Wanted: the terminal that joins one cable wire to the circuit board of a network jack, without stripping the wire. Heights are in mm from the board's top.

- Wire: solid copper of 0.51 to 0.64, insulation 0.9 to 1.0, pushed down by a 110 tool until its centre is about 6.3 up. The grip must last without solder.
- The tool may put 100 N on the terminal.
- Board: 1.2 thick, plated hole of 0.9; the terminal must stand upright by itself until soldered.
- From 4.1 up it stands in a plastic slit of 0.65 x 2.6, which widens evenly to 0.74 x 2.69 at 9.4 up, under a tower top at 11.7.
- The next terminal is 3.5 away in the same plane.
- One terminal has a soldered pin close by, bare at the board and moulded into plastic above it, centred 1.6 along its plane and 1.03 to the side.
- 1.5 A, -10 to +60 °C.
- 16,000,000 a year.

A flat blade with a slot narrower than the copper cuts the insulation and keeps gripping. I stamp it from spring-temper phosphor bronze, 0.45 mm thick, and tin plate it. The slot is 0.38 mm wide, so the thinnest wire spreads it by 0.13 mm and the thickest by 0.26 mm. The arms are about 1.0 mm wide above the heel and 1.3 mm in it, and the wire sits 4.6 mm above the slot's foot. On a rigid foot that would give 15 to 31 N, but the metal under the slot bends too, as if the arms were rooted 0.8 mm deeper, which leaves about 10 to 20 N. The thickest wire stresses the arms to about 730 MPa at the slot's foot, so the strip must have a proof stress of 780 MPa or more. A V mouth 1.4 mm wide leads the wire in.

The arms taper to 2.1 mm over both, which leaves them room to spread in the slit. The heel is 3.0 mm wide, 0.5 mm from its neighbour. At the board it narrows to a 1.6 mm seat, which takes the punch and moves the metal from 0.8 to 1.1 mm from the bare pin's centre.

The 0.85 mm tail measures 0.96 mm across its corners, so it presses into the 0.9 mm hole.

The model, in CadQuery:

```python
"""IDC terminal, drawn flat: Y is its height from the board's top, Z its thickness."""

import cadquery as cq

BOARD_T = 1.2
TAIL_OUT = 0.3
BLADE_W, BLADE_T = 2.4, 0.45
BLADE_H, BLADE_R, BLADE_TIP, HEEL_W, HEEL_H = 9.4, 0.2, 2.1, 3, 3.8
SEAT_W, RELIEF_H = 1.6, 1.2  # the heel is cut away beside its seat, clear of the bare soldered pin beside one terminal
BLADE_TAIL = 0.85  # 0.06 over its hole across corners: pressed in, it stands true while it is soldered
GRIP_W = 0.38
GRIP_Z = 1.7
MOUTH_W = 1.4
MOUTH_H = 1

# the arms taper, so that they have room to spread in their slit
arms = (
    cq.Workplane("XY")
    .polyline([(-BLADE_W / 2, HEEL_H), (BLADE_W / 2, HEEL_H), (BLADE_TIP / 2, BLADE_H), (-BLADE_TIP / 2, BLADE_H)])
    .close()
    .extrude(BLADE_T)
    .edges("|Z and >Y")
    .fillet(BLADE_R)
)
heel = (
    cq.Workplane("XY")
    .polyline([(-SEAT_W / 2, 0), (SEAT_W / 2, 0), (HEEL_W / 2, RELIEF_H), (HEEL_W / 2, HEEL_H),
               (-HEEL_W / 2, HEEL_H), (-HEEL_W / 2, RELIEF_H)])
    .close()
    .extrude(BLADE_T)
    .edges("|Z and (<X or >X)")
    .fillet(BLADE_R)
)
tail = (
    cq.Workplane("XY")
    .rect(BLADE_TAIL, 2 * (BOARD_T + TAIL_OUT))
    .extrude(BLADE_T)
    .edges("|Z")
    .fillet(BLADE_R)
)

# the V mouth cuts the insulation; the arms grip the copper with about 10 to 20 N
slit = (
    cq.Workplane("XY", origin=(0, BLADE_H, 0))
    .slot2D(2 * (BLADE_H - GRIP_Z), GRIP_W, 90)
    .extrude(BLADE_T)
)
mouth = (
    cq.Workplane("XY", origin=(0, BLADE_H, 0))
    .polyline([(-MOUTH_W / 2, 0), (-GRIP_W / 2, -MOUTH_H), (GRIP_W / 2, -MOUTH_H), (MOUTH_W / 2, 0)])
    .close()
    .extrude(BLADE_T)
)

result = arms.union(heel).union(tail).cut(slit).cut(mouth)
```
